This housing encloses the holding brake of a servo motor and links the frame in front to the rear bracket. 5,000 are needed a year.

Measure from the front joint face and the shaft axis, with angles seen from the rear:

- The rear joint is at 31.5 mm. Spigots of 119.99 h6, 6.5 long, enter from both ends and carry O-rings.
- The brake inside is 93.5 across.
- Outside, the body is 130 square like the frame, and the motor's four M8 mounting bolts must pass it on a 145 circle, from 45° every 90°.
- Four M6 tie bolts arrive from the front on a 136 circle, from 32° every 90°, and reach 12.5 mm past the face.
- Four M4 screws arrive from the rear on the same circle, from 58°, and reach 11 mm in.
- 3 mm dowels at radius 63.3: one stands 3 mm out of the frame at 104°; one must stand out rearward at 76°.
- Brake connector at 270°: seat 83 from the axis, 14.5 from the front, M3 screws in an 18.26 square, two leads.
- It passes on 710 N radial from the rear bearing and 12 N m of brake torque.
- Dust-tight and proof against water jets, to IP65.

Both neighbours are centred by this piece, so its two 120 H6 bores matter most. I bore them in one pass, straight through, so that they share an axis, with a lead-in at each end for the O-rings. The core parts halfway, so each half needs little draft.

A380 die casting gives the connector box in the same shot, with a slide for its pocket. The outline is a square with recessed corners, and its lobes hold the M6 and M4 threads. M6 threads are tapped 14.5 mm deep for bolts that engage 12.5 mm, about twice their diameter, which aluminium needs. Cast lead holes guide the tap drills. Blind cores behind the M6 threads, cores into which the M4 threads open after 13 mm, and cores beside them that meet halfway, take out metal that would otherwise be thick and porous.

The connector seat is milled flat for its gasket. Two 4.5 mm holes in the pocket's floor take the grommets of the leads. The front dowel hole is 0.1 mm free and the rear one tight, so the rear dowel stays in this piece.

CAD program (CadQuery, mm):

```python
"""Brake housing. z runs rearward along the shaft axis, with the front joint face at z = 84; the connector faces -y."""

from math import cos, radians, sin, tan
import cadquery as cq

FRAME_REAR = 84
HOUSING_REAR = 115.5
SQUARE = 130
LOBES_W = 87
LOBE_R = 5
RECESS_R = 7.5
TIE_PCD = 136
TIE_ANGLE = 32
SPARE_ANGLE = 90 - TIE_ANGLE
DRAFT = 1
STOCK = 0.5  # machining stock on the castings
BLEND = 0.8  # inside corners of castings and mouldings
BORE_D = 120
SPIGOT_L = 6.5
DOWEL_R = 63.3
DOWEL_ANGLE = 76
DOWEL_D = 3
DOWEL_L = 8
DOWEL_DEEP = 5
DOWEL_TIGHT_HOLE = (DOWEL_D - 0.02, DOWEL_DEEP)
DOWEL_FREE_HOLE = (DOWEL_D + 0.1, DOWEL_L - DOWEL_DEEP + 0.3)
REAM_DRILL = (2.8, 0.6)  # diameter, and how much deeper than the reamer
LOBE_CORE = (9, 5)  # lightening cores at the bolt and beside it
HOUSING_SIDE = (65.3, 24)
GROMMET = (2, 4.5, 6.5, 4.5, 1.5)  # bore, hole, flange, wall, lip
BRAKE_LEAD_HOLES = [(0, -3.6), (0, 3.6)]
BRAKE_FLOOR = 64.5
BRAKE_BOX_Z = 98.5
BRAKE_PAD = 83
BRAKE_BOX = (50, 28, 28, 26)
BRAKE_POCKET = (17.5, 18.5, 7)  # width, length, corner
BOX_CORE = (10, 25)  # lightening pockets in the connector box, open toward the front: diameter, depth
BOX_CORE_HOLES = [(15, -68.5), (-15, -68.5)]
SHELL_10 = dict(flange=25.4, thick=2.8, pitch=18.26, thread=15.9, tpi=24, length=14.3, body=15.9, body_l=7.5, opening=16.2)
PITCH = {3: 0.5, 4: 0.7, 6: 1.0, 8: 1.25}
POINT = tan(radians(20))  # cone of a 140 degree drill
TAP_TIE = (6, 14.5, 16.5)
TAP_REAR = (4, 15, 16.5)
TAP_PAD = (3, 7.2, 8)


def polar(r, angle):
    return r * cos(radians(angle)), r * sin(radians(angle))


def circle_of(d, count, start):
    return [polar(d / 2, start + 360 * k / count) for k in range(count)]


def beside_bolts(r, angle):
    """Eight places, mirrored about the diagonals."""
    return circle_of(2 * r, 4, angle) + circle_of(2 * r, 4, 90 - angle)


def square_of(pitch):
    return [(a * pitch / 2, b * pitch / 2) for a, b in ((1, 1), (-1, 1), (-1, -1), (1, -1))]


def slope(length, angle=DRAFT):
    return length * tan(radians(angle))


def inside_of(profile):
    """The room inside a bored profile."""
    points = [(0, profile[0][1]), *profile, (0, profile[-1][1])]
    return cq.Workplane("XZ").polyline(points).close().revolve(360, (0, 0, 0), (0, 1, 0))


def facing_down(distance, z):
    """A pad that faces -y; its y runs along the motor."""
    return cq.Workplane("XZ", origin=(0, -distance, z))


def on_front(z, points):
    return [cq.Location((x, y, z), (180, 0, 0)) for x, y in points]


def on_rear(z, points):
    return [cq.Location((x, y, z)) for x, y in points]


def on_pad(distance, z, points):
    return [cq.Location((x, -distance, z + y), (90, 0, 0)) for x, y in points]


def hole_tool(profile):
    """A hole below z = 0, from (radius, depth) corners."""
    return inside_of([(r, -depth) for r, depth in profile]).val()


def drilled(d, depth):
    return hole_tool([(d / 2, 0), (d / 2, depth)])


def tapped(d, tap_depth, drill_depth):
    core = (d - PITCH[d]) / 2
    return hole_tool([(d / 2, 0), (d / 2, tap_depth), (core, tap_depth), (core, drill_depth), (0.01, drill_depth + core * POINT)])


def reamed(d, depth):
    return hole_tool([(d / 2, 0), (d / 2, depth), (REAM_DRILL[0] / 2, depth), (REAM_DRILL[0] / 2, depth + REAM_DRILL[1])])


def cored(d, depth, angle=2):
    return hole_tool([(d / 2, 0), (d / 2 - slope(depth, angle), depth)])


def cut(part, tool, places):
    for place in places:
        part = part.cut(tool.moved(place))
    return part


def inside_corners(part):
    """The sharp edges at which two faces meet in a hollow angle."""
    solid = part.solids().val()

    def is_hollow(edge):
        faces = edge.ancestors(solid, "Face").Faces()
        middle = edge.positionAt(0.5)
        a, b = faces[0].normalAt(middle), faces[-1].normalAt(middle)
        # stepping across a hollow corner leads into the material
        return a.dot(b) < 0.6 and solid.isInside(middle + (a - b) * 0.01)

    return part.edges().filter(is_hollow)


TIE_HOLES = circle_of(TIE_PCD, 4, TIE_ANGLE)
SPARE_HOLES = circle_of(TIE_PCD, 4, SPARE_ANGLE)
HOUSING_SIDES = beside_bolts(*HOUSING_SIDE)
DOWEL_HOLE = [polar(DOWEL_R, DOWEL_ANGLE)]
MIDDLE_DOWEL_HOLE = [polar(DOWEL_R, 180 - DOWEL_ANGLE)]
DOWEL_TIGHT = reamed(*DOWEL_TIGHT_HOLE)
DOWEL_FREE = reamed(*DOWEL_FREE_HOLE)


def rounded(width, length, r):
    return cq.Sketch().rect(width, length).vertices().fillet(r)


def body_outline():
    """Square with recessed corners, which leave the mounting bolts free."""
    a, b = SQUARE / 2, LOBES_W / 2
    corners = [
        (a, b), (b, b), (b, a), (-b, a), (-b, b), (-a, b),
        (-a, -b), (-b, -b), (-b, -a), (b, -a), (b, -b), (a, -b), (a, b),
    ]
    recesses = cq.selectors.BoxSelector((-b - 1, -b - 1, -1), (b + 1, b + 1, 1))
    return (
        cq.Sketch()
        .polygon(corners)
        .vertices(">X or <X or >Y or <Y")
        .fillet(LOBE_R)
        .reset()
        .vertices(recesses)
        .fillet(RECESS_R)
        .reset()
    )


def connector_box(sizes, pad, z):
    """A tapered box, from inside the wall to the pad's stock."""
    root_w, root_l, pad_w, pad_l = sizes
    start = SQUARE / 2 - 2
    sections = []
    for distance in (start, pad + STOCK):
        share = (distance - SQUARE / 2) / (pad - SQUARE / 2)
        sketch = rounded(root_w + (pad_w - root_w) * share, root_l + (pad_l - root_l) * share, 1.5)
        sections.append(sketch.moved(cq.Location((0, 0, distance - start))))
    return facing_down(start, z).placeSketch(*sections).loft(ruled=True)


def recess(face, way, depth, d=BORE_D, lead_in=1):
    """Bored profile of a seat, from its mouth inward."""
    return [(d / 2 + lead_in / 2, face), (d / 2, face + way * lead_in), (d / 2, face + way * depth)]


LEAD_HOLE = (GROMMET[1], GROMMET[3] + 1)

HOUSING_MIDDLE = (FRAME_REAR + HOUSING_REAR) / 2
HOUSING_CORE = [(BORE_D / 2 - 0.4, FRAME_REAR - STOCK), (BORE_D / 2 - 0.9, HOUSING_MIDDLE), (BORE_D / 2 - 0.4, HOUSING_REAR + STOCK)]
HOUSING_BORE = [*recess(FRAME_REAR, 1, SPIGOT_L), *reversed(recess(HOUSING_REAR, -1, SPIGOT_L))]


def brake_pocket():
    width, length, corner = BRAKE_POCKET
    return (
        cq.Workplane("ZX", origin=(0, -(BRAKE_PAD + STOCK), BRAKE_BOX_Z))
        .placeSketch(rounded(length, width, corner))
        .extrude(BRAKE_PAD + STOCK - BRAKE_FLOOR, taper=1.5)
    )


def brake_housing_casting():
    front, rear = FRAME_REAR - STOCK, HOUSING_REAR + STOCK
    part = (
        cq.Workplane("XY", origin=(0, 0, front))
        .placeSketch(body_outline())
        .extrude(rear - front, taper=DRAFT)
        .union(connector_box(BRAKE_BOX, BRAKE_PAD, BRAKE_BOX_Z))
        .cut(inside_of(HOUSING_CORE))
        .cut(brake_pocket())
    )
    part = cut(part, cored(LOBE_CORE[0], 19), on_front(front, SPARE_HOLES))  # lightening
    part = cut(part, cored(LOBE_CORE[0], 13), on_rear(rear, TIE_HOLES))
    part = cut(part, cored(LOBE_CORE[1], HOUSING_MIDDLE - front), on_front(front, HOUSING_SIDES) + on_rear(rear, HOUSING_SIDES))
    part = cut(part, cored(4.7, 16), on_front(front, TIE_HOLES))  # leads for the tap drills
    part = cut(part, cored(3.2, 13.5, 1), on_rear(rear, SPARE_HOLES))
    part = cut(part, cored(*BOX_CORE), on_front(front, BOX_CORE_HOLES))
    return inside_corners(part).fillet(BLEND)


between_joints = cq.Workplane("XY", origin=(0, 0, FRAME_REAR)).rect(200, 200).extrude(HOUSING_REAR - FRAME_REAR)
pad_stock = facing_down(BRAKE_PAD, BRAKE_BOX_Z).rect(60, 60).extrude(2)

part = brake_housing_casting().intersect(between_joints).cut(inside_of(HOUSING_BORE)).cut(pad_stock)
part = cut(part, tapped(*TAP_PAD), on_pad(BRAKE_PAD, BRAKE_BOX_Z, square_of(SHELL_10["pitch"])))
part = cut(part, drilled(*LEAD_HOLE), on_pad(BRAKE_FLOOR, BRAKE_BOX_Z, BRAKE_LEAD_HOLES))
part = cut(part, tapped(*TAP_TIE), on_front(FRAME_REAR, TIE_HOLES))
part = cut(part, tapped(*TAP_REAR), on_rear(HOUSING_REAR, SPARE_HOLES))
part = cut(part, DOWEL_FREE, on_front(FRAME_REAR, MIDDLE_DOWEL_HOLE))
part = cut(part, DOWEL_TIGHT, on_rear(HOUSING_REAR, DOWEL_HOLE))

result = part
```
